Under the 25 mm top plate of a robot pedestal, two members must carry the robot's foot across to the side beams, whose inner faces are 800 mm apart and whose upper faces touch the plate. Measured from the middle of the foot, each member's centreline lies 440 mm out, and the nearest M24 foot bolts pass through the plate at 306 mm; weight and tilting together press on one member with up to about 44 kN. The side beams are 150 mm deep, both ends get welded all round, the hall is hosed, and 1,200 are needed a year.

Taken as one force at mid-span, 44 kN bends the member with 44 × 0.8 / 4 = 8.8 kN m. A 150 x 150 x 8 square tube takes that at about 46 MPa, and its depth equals that of the side beams, so nothing stands out below them. Its inner face lies 365 mm from the middle, 59 mm outside the bolt centres, so the bolts' ends stay clear of it.

The piece is S235 tube, sawn square at 800 mm. With both ends closed, trapped air would blow through the last weld, so an 8 mm hole is drilled 100 mm from one end. It is fitted facing down, where hose water cannot stand in it. The sawn ends are filed by 0.3 mm for the hands that place them.

CAD program (build123d, mm):

```python
"""Cross beam, drawn on end: the origin is the middle of one sawn end, Z runs along the tube, and -Y faces down once it is fitted."""

import math
from typing import NamedTuple
from build123d import *

PEDESTAL_H = 1000
LOWER_ARM = 1280
UPPER_ARM = 1350
LEAD_IN = 1
SAW_BREAK = 0.3
SLIP = 0.03  # goes onto the diameter of the stop block's dowel hole
DRILL_POINT = 118
PITCH = {3: 0.5, 4: 0.7, 5: 0.8, 6: 1, 8: 1.25, 10: 1.5, 12: 1.75, 16: 2, 20: 2.5, 24: 3}
CLEAR = {3: 3.4, 4: 4.5, 5: 5.5, 6: 6.6, 8: 9, 10: 11, 12: 13.5, 16: 17.5, 20: 22, 24: 28}
UPRIGHT = Rot(-90, 0, 0)  # from side view to Z up
DOWN = Rot(180, 0, 0)


def grid_of(xs, ys):
    return [(x, y) for x in xs for y in ys]


def both(value):
    return (-value, value)


def level(z):
    return Pos(0, 0, z)


class Holes(NamedTuple):
    """Like holes, sunk from the face whose outward normal is the Z of `at`."""

    at: Location
    d: float
    depth: float
    kind: str = "drill"  # drill, tap, ream, pocket (milled), bore (H7, with a lead-in)
    spots: list = [(0, 0)]
    through: bool = False
    fine: float = 0
    countersunk: bool = False

    @property
    def pitch(self):
        return self.fine or PITCH[self.d]

    @property
    def drill(self):
        return round({"tap": lambda: self.d - self.pitch + 0.01, "ream": lambda: self.d - 0.3}.get(self.kind, lambda: self.d)(), 1)

    @property
    def drilled(self):
        """How deep the drill's full diameter goes."""
        return self.depth + (1 if self.through else 3 * self.pitch if self.kind == "tap" else 0.5 if self.kind == "ream" else 0)

    @property
    def point(self):
        return self.drill / 2 / math.tan(math.radians(DRILL_POINT / 2))

    def places(self, lift=0):
        return [self.at * Pos(x, y, lift) for x, y in self.spots]


TOP_T = 25
TUBE, TUBE_WALL, TUBE_R = 200, 8, 16
BEAM, BEAM_WALL, BEAM_R = 150, 8, 16
FOOT_T = 20
LEG_AT = (475, 825)  # from the top's middle
LEG_LENGTH = PEDESTAL_H - TOP_T - FOOT_T
STOP_ANGLE = 95
BLOCK_RADIUS = 338
STOP_PIN = (30, 100)
STOP_DOWEL = (20, 50)
DOG_SECTION = (70, 50)
DOG_LENGTH = 295
DOG_TAIL = 40
STOP_BLOCK, BLOCK_SEAT = (100, 60, 85), 64
TABLE_UNDER = 365
NIPPLE = (10, 1, 5.5)
ROD_TUBE, ROD_WALL, ROD_START = 48, 5, 72
CAN_D = 230
CAN_WALL = 5
CAN_FROM = 100
CAN_TO = 744
CAN_BORE = CAN_D - 2 * CAN_WALL
HEAD_SPIGOT = (CAN_BORE - 0.1, 24)
POST = 45
POST_H = 172
PAD_SIZE = (460, 850)
CHAMBER_H = 40
CHAMBER_BAR = 20
TRUNK_D = 36
ALONG_X = Rot(0, 90, 0)  # lays a turned piece along X


def cornered(corners):
    """A polygon of corners (x, y) or, rounded, (x, y, radius)."""
    area = sum(a[0] * b[1] - a[1] * b[0] for a, b in zip(corners, corners[1:] + corners[:1]))
    with BuildSketch() as sketch:
        Polygon(*[c[:2] for c in corners[:: 1 if area > 0 else -1]], align=None)
        for x, y, radius in (c for c in corners if len(c) == 3):
            fillet(sketch.vertices().sort_by_distance((x, y, 0))[0], radius)
    return sketch.sketch


def spun(profile):
    """A profile of corners (radius, z), turned about Z."""
    with BuildPart() as part:
        revolve(Plane.XZ * cornered(profile), Axis.Z)
    return part.part


def cut(*shapes):
    add([solid for shape in shapes for solid in (shape if isinstance(shape, list) else [shape])], mode=Mode.SUBTRACT)


def sink(*groups):
    """Cuts groups of holes into the piece that is being built."""
    tools = []
    for holes in groups:
        r, depth = holes.d / 2, holes.depth + holes.through
        mouth = [(0, 2), (r + LEAD_IN, 2), (r + LEAD_IN, 0), (r, -LEAD_IN)] if holes.kind == "bore" else [(0, 2), (r, 2)]
        if holes.countersunk:
            mouth = [(0, 2), (r + LEAD_IN + 2, 2), (r, -LEAD_IN)]
        if holes.through or holes.kind in ("bore", "pocket"):
            floor = [(r, -depth), (0, -depth)]
        else:
            wall = [(r, -depth), (holes.drill / 2, -depth), (holes.drill / 2, -holes.drilled)] if holes.kind == "tap" else [(r, -holes.drilled)]
            floor = [*wall, (0, -holes.drilled - holes.point)]
        tool = spun(mouth + floor)
        tools += [place * tool for place in holes.places()]
    if tools:
        cut(tools)


def clearance(screw, spots, thickness, top=None):
    return Holes(level(thickness if top is None else top), CLEAR[screw], thickness, spots=spots, through=True)


def clamp_spots(bundle):
    return grid_of([0], both(round(bundle / 2) + 10))


def radial(at, radius, angle, z):
    """A place on a round face about the Z of `at`, looking outward."""
    return at * Rot(0, 0, angle) * Pos(radius, 0, z) * ALONG_X


BLOCK_TAPS = Holes(UPRIGHT * Rot(0, 0, STOP_ANGLE + 90) * Pos(0, BLOCK_RADIUS, TABLE_UNDER - 3) * DOWN, 20, 40, "tap", grid_of(both(27), [0]))
HEAD_SCREW_ANGLES = [22.5 + 45 * k for k in range(8)]


def box_tube(side, wall, radius):
    return {"type": "box", "w": side, "h": side, "wall": wall, "r": radius}


def bar_holes(places):
    return [Holes(UPRIGHT * level(CHAMBER_H / 2), CLEAR[6], CHAMBER_H, spots=[(0, -z) for z in places], through=True)]


LONG_BAR_SCREWS, SHORT_BAR_SCREWS = range(-400, 401, 100), (-110, 0, 110)
SHORT_BAR = PAD_SIZE[0] - 2 * CHAMBER_BAR
AIR_UNIT_TAPS = Holes(Rot(90, 0, 0) * Pos(0, 770, TUBE / 2), 6, TUBE_WALL, "tap", grid_of(both(62), [0]), True)
FLOOR_CLAMP_TAPS = [Holes(Pos(-BEAM / 2, 0, z) * Rot(0, -90, 0), 6, BEAM_WALL, "tap", clamp_spots(TRUNK_D), True) for z in (1000, 1240)]
BEAM_VENT = [Holes(Rot(90, 0, 0) * Pos(0, 100, BEAM / 2), 8, BEAM_WALL, through=True)]
CAN_NIPPLE_TAP = Holes(Rot(90, 0, 0) * Pos(0, 65, CAN_D / 2), NIPPLE[0], CAN_WALL, "tap", through=True, fine=NIPPLE[1])
BLOCK_SEATS = Holes(level(STOP_BLOCK[2]), 33, STOP_BLOCK[2] - BLOCK_SEAT, "pocket", BLOCK_TAPS.spots)
SAWN = {
    "Pedestal leg": (box_tube(TUBE, TUBE_WALL, TUBE_R), LEG_LENGTH, [AIR_UNIT_TAPS]),
    "Long beam": (box_tube(BEAM, BEAM_WALL, BEAM_R), 2 * LEG_AT[1] - TUBE, FLOOR_CLAMP_TAPS),
    "End beam": (box_tube(BEAM, BEAM_WALL, BEAM_R), 2 * LEG_AT[0] - TUBE, BEAM_VENT),
    "Cross beam": (box_tube(BEAM, BEAM_WALL, BEAM_R), 2 * LEG_AT[0] - BEAM, BEAM_VENT),
    "Lower rod tube": ({"type": "tube", "d": ROD_TUBE, "wall": ROD_WALL}, LOWER_ARM - 2 * ROD_START, [Holes(Rot(90, 0, 0) * Pos(0, 40, ROD_TUBE / 2), 3, ROD_WALL, through=True)]),
    "Upper rod tube": ({"type": "tube", "d": ROD_TUBE, "wall": ROD_WALL}, UPPER_ARM - 2 * ROD_START, [Holes(Rot(90, 0, 0) * Pos(0, 40, ROD_TUBE / 2), 3, ROD_WALL, through=True)]),
    "Balancer tube": ({"type": "tube", "d": CAN_D, "wall": CAN_WALL}, CAN_TO - CAN_FROM, [
        CAN_NIPPLE_TAP, *(Holes(radial(Location(), CAN_D / 2, angle, HEAD_SPIGOT[1] / 2), CLEAR[8], CAN_WALL, through=True) for angle in HEAD_SCREW_ANGLES)]),
    "Gripper post": ({"type": "rect", "w": POST, "h": POST, "r": 3}, POST_H, [Holes(level(POST_H), 10, 24, "tap"), Holes(DOWN, 10, 24, "tap")]),
    "Long bar": ({"type": "rect", "w": CHAMBER_BAR, "h": CHAMBER_H}, PAD_SIZE[1], bar_holes([y + PAD_SIZE[1] / 2 for y in LONG_BAR_SCREWS])),
    "Short bar": ({"type": "rect", "w": CHAMBER_BAR, "h": CHAMBER_H}, SHORT_BAR, bar_holes([x + SHORT_BAR / 2 for x in SHORT_BAR_SCREWS])),
    "Stop block": ({"type": "rect", "w": STOP_BLOCK[0], "h": STOP_BLOCK[1], "r": 3}, STOP_BLOCK[2], [
        clearance(BLOCK_TAPS.d, BLOCK_TAPS.spots, STOP_BLOCK[2]), Holes(DOWN, STOP_DOWEL[0] + SLIP, STOP_DOWEL[1] / 2 + 1, "ream"), BLOCK_SEATS]),
    "Stop dog": ({"type": "rect", "w": DOG_SECTION[0], "h": DOG_SECTION[1]}, DOG_TAIL + DOG_LENGTH, [Holes(Rot(90, 0, 0) * Pos(0, DOG_TAIL, DOG_SECTION[1] / 2), STOP_PIN[0] + 0.5, DOG_SECTION[1], through=True)])}
name = "Cross beam"
open_ends = True

section, length, holes = SAWN[name]
with BuildPart() as part:
    with BuildSketch():
        for wall, mode in [(0, Mode.ADD)] + [(section["wall"], Mode.SUBTRACT)] if "wall" in section else [(0, Mode.ADD)]:
            if "d" in section:
                Circle(section["d"] / 2 - wall, mode=mode)
            elif "r" in section:
                RectangleRounded(section["w"] - 2 * wall, section["h"] - 2 * wall, section["r"] - wall, mode=mode)
            else:
                Rectangle(section["w"], section["h"])
    extrude(amount=length)
    if open_ends:
        chamfer([edge for end in part.faces().filter_by(Plane.XY) for edge in end.outer_wire().edges()], SAW_BREAK)
    sink(*holes)

result = part.part
```
